- Job: the second rotor of a 40 mm two-stage fan. It takes air that swirls against its own rotation and drives it out along +z.
- Speed 16,500 rpm, counterclockwise seen from the outlet; air to 45 °C; V-0.
- Datum: z = 0 at the motor's base; the outlet face is z = 26. Nothing may pass it.
- Duct radius: 18.85 mm at z = 0, growing 0.0105 mm per mm.
- Three struts stand upstream. Circuit board top at z = 4.0.
- Steel motor cup to be centred and driven: 21.6 mm outside, open rim at z = 6, closed end at z = 19.5, outer corner radius 3, wall 1.0. Its end has three 1.8 mm holes at radius 6.2 and a 5.5 mm centre hole.
- Steel shaft 3 mm, knurled to 3.2 from z = 20 to 24.5.
- A spring, 4 mm outside, pushes on the hub through the cup's centre hole.
- Needs places for balancing putty. 100,000 a year.

Four blades share no factor with the three struts. Each spans 76°, 304° in all, so they never overlap along the axis and the mould opens with a straight pull.

I mould it in PBT-GF30 V0 round the knurled shaft. Centrifugal stress at the blade roots is only about 0.6 MPa, so filling decides the blades: 1.2 mm thick axially at their edges and 2.1 in the middle. Tips at 18.55 mm radius leave 0.37 to 0.52 mm to the duct.

The hub is 25 mm across with about 1.5 mm of wall; under the blades, where its draft is reversed, the wall thins to 1.0 mm at the open edge. A seat only 2.4 mm long grips the cup by 0.08 mm on diameter and centres it. Three 1.5 mm pegs pass through the cup's holes and are heat-staked to 2.8 mm heads; they hold the cup and take its torque. The central boss covers the edge of the cup's hole and gives the spring its seat. A groove in the nose, 1 mm deep, has an outer wall that holds putty against centrifugal force. The second place for putty is inside the cup's open rim, so that the rotor can be balanced in two planes.

CAD program (FreeCAD, mm):

```python
"""Exhaust impeller."""

import FreeCAD as App
import Part
from FreeCAD import Vector
from math import cos, pi, radians, sin, tan

FULL_DRAFT = 1
FULL_SLOPE = tan(radians(FULL_DRAFT))
BEARING_BORE = 3
BEARING_W = 3
SHAFT_D, SHAFT_Z, SHAFT_TOP = BEARING_BORE - 0.01, 0.8, 24.5  # slides in the inner rings, so that the spring preloads them
KNURL_D, KNURL_Z = 3.2, 20
TUBE_L = 17
BEARING_Z = (2.5, TUBE_L - BEARING_W)
CLIP_T = 0.5
GROOVE_D = 2.6
GROOVE_W = 0.7
HUB_Z, HUB_R, HUB_WALL, HUB_BOSS_R = 6, 12.5, 1.4, 3.6
YOKE_D = 21.6
YOKE_T = 1
YOKE_H = 13.5
YOKE_R = 2
YOKE_TOP = HUB_Z + YOKE_H
YOKE_SHOULDER = YOKE_TOP - YOKE_R - YOKE_T
YOKE_SEAT, YOKE_GRIP = 2.4, 0.08  # the pegs find their holes 0.9 before the seat grips
STAKES = 3
STAKE_R = 6.2
STAKE_D = 1.5
STAKE_HEAD_D = 2.8
STAKE_HEAD_H = 0.7
TRIM_IN = 4.6
TRIM_OUT = 6.6
TRIM_DEEP = 1
EXHAUST_ROTOR = dict(hand=-1, blades=4, span=76, rise=13, top=25, nose=3)
TIP_R, BLADE_Z, CAMBER, BLADE_EDGE, BLADE_BELLY = 18.55, 7.2, 0.35, 1.2, 0.9

ORIGIN, AXIS = Vector(0, 0, 0), Vector(0, 0, 1)


def turned(profile):
    """A solid of revolution about z, from (r, z) corners."""
    points = [Vector(r, 0, z) for r, z in profile]
    return Part.Face(Part.makePolygon(points + points[:1])).revolve(ORIGIN, AXIS, 360)


def rim(solid, r, z):
    """The circular edges of radius r about z, at height z."""
    return [e for e in solid.Edges if isinstance(e.Curve, Part.Circle)
            and abs(e.Curve.Radius - r) < 1e-4 and abs(e.Curve.Center.z - z) < 1e-4]


def along_blade(rotor, inner, outer, span_of):
    """A loft through radial sections along a blade; span_of(z, thickness) gives each section's bottom and top."""
    sections = []
    for u in (k / 6 for k in range(7)):
        z = BLADE_Z + rotor["rise"] * (u + rotor["hand"] * CAMBER * u * (1 - u))
        low, high = span_of(z, BLADE_EDGE + BLADE_BELLY * sin(pi * u))
        a = radians(rotor["hand"] * rotor["span"] * u)
        corners = [(inner, low), (outer, low), (outer, high), (inner, high), (inner, low)]
        sections.append(Part.makePolygon([Vector(r * cos(a), r * sin(a), h) for r, h in corners]))
    return Part.makeLoft(sections, True, False, False, 8)


def under_blade(rotor):
    return along_blade(rotor, HUB_R - 1.3, TIP_R + 2, lambda z, t: (HUB_Z - 2, z))


def shaft_profile(r):
    groove = BEARING_Z[0] - CLIP_T
    return [(0, SHAFT_Z), (r - 0.3, SHAFT_Z), (r, SHAFT_Z + 0.5), (r, groove), (GROOVE_D / 2, groove), (GROOVE_D / 2, groove + GROOVE_W), (r, groove + GROOVE_W),
            (r, KNURL_Z), (KNURL_D / 2, KNURL_Z), (KNURL_D / 2, SHAFT_TOP - 0.4), (KNURL_D / 2 - 0.2, SHAFT_TOP), (0, SHAFT_TOP)]


def make_shaft():
    return turned(shaft_profile(SHAFT_D / 2))


staked = True
rotor = EXHAUST_ROTOR

top, nose, rise = rotor["top"], rotor["nose"], rotor["rise"]
hub_r = lambda z: HUB_R - (z - HUB_Z) * FULL_SLOPE
bore_r, seat = (YOKE_D - YOKE_GRIP) / 2, YOKE_SHOULDER - YOKE_SEAT
roof, crown = top - HUB_WALL, BLADE_Z + rise + 1

# under a blade the hub is drafted the other way
relief = under_blade(rotor).cut(
    turned([(0, HUB_Z - 3), (hub_r(crown) - (crown - HUB_Z + 3) * FULL_SLOPE - 0.03, HUB_Z - 3), (hub_r(crown) - 0.03, crown), (0, crown)])
)
blade = along_blade(rotor, HUB_R - 1, TIP_R, lambda z, t: (z - t / 2, z + t / 2))

profile = [(bore_r + 0.22, HUB_Z), (HUB_R, HUB_Z), (hub_r(top), top), (TRIM_OUT, top), (TRIM_OUT, top - TRIM_DEEP), (TRIM_IN, top - TRIM_DEEP), (TRIM_IN, top),
           (KNURL_D / 2, top), (KNURL_D / 2 - 0.3, SHAFT_TOP), (0, SHAFT_TOP), (0, YOKE_TOP), (HUB_BOSS_R, YOKE_TOP), (HUB_BOSS_R + 0.15, roof - TRIM_DEEP),
           (TRIM_OUT + 1, roof - TRIM_DEEP), (TRIM_OUT + 1.2, roof), (bore_r - 0.2, roof), (bore_r, YOKE_SHOULDER), (bore_r, seat), (bore_r + 0.08, seat - 0.3)]
impeller = turned(profile)
impeller = impeller.makeFillet(nose, rim(impeller, hub_r(top), top))
impeller = impeller.makeFillet(nose - HUB_WALL, rim(impeller, bore_r - 0.2, roof))
impeller = impeller.cut(make_shaft())

head, r, under = (STAKE_HEAD_D if staked else STAKE_D) / 2, STAKE_D / 2, YOKE_TOP - YOKE_T
tip = under - STAKE_HEAD_H * (STAKE_HEAD_D / 2 / head) ** 2
stake = turned([(0, tip), (head, tip), (head, under), (r, under), (r, YOKE_TOP), (r + 0.4, YOKE_TOP), (r + 0.55, roof + 0.2), (0, roof + 0.2)])
stake = stake.translated(Vector(STAKE_R, 0, 0))
for k in range(STAKES):
    impeller = impeller.fuse(stake.rotated(ORIGIN, AXIS, 360 / STAKES * k))

for k in range(rotor["blades"]):
    impeller = impeller.cut(relief.rotated(ORIGIN, AXIS, 360 / rotor["blades"] * k))
for k in range(rotor["blades"]):
    impeller = impeller.fuse(blade.rotated(ORIGIN, AXIS, 360 / rotor["blades"] * k))

result = impeller.removeSplitter()
Part.show(result)
```
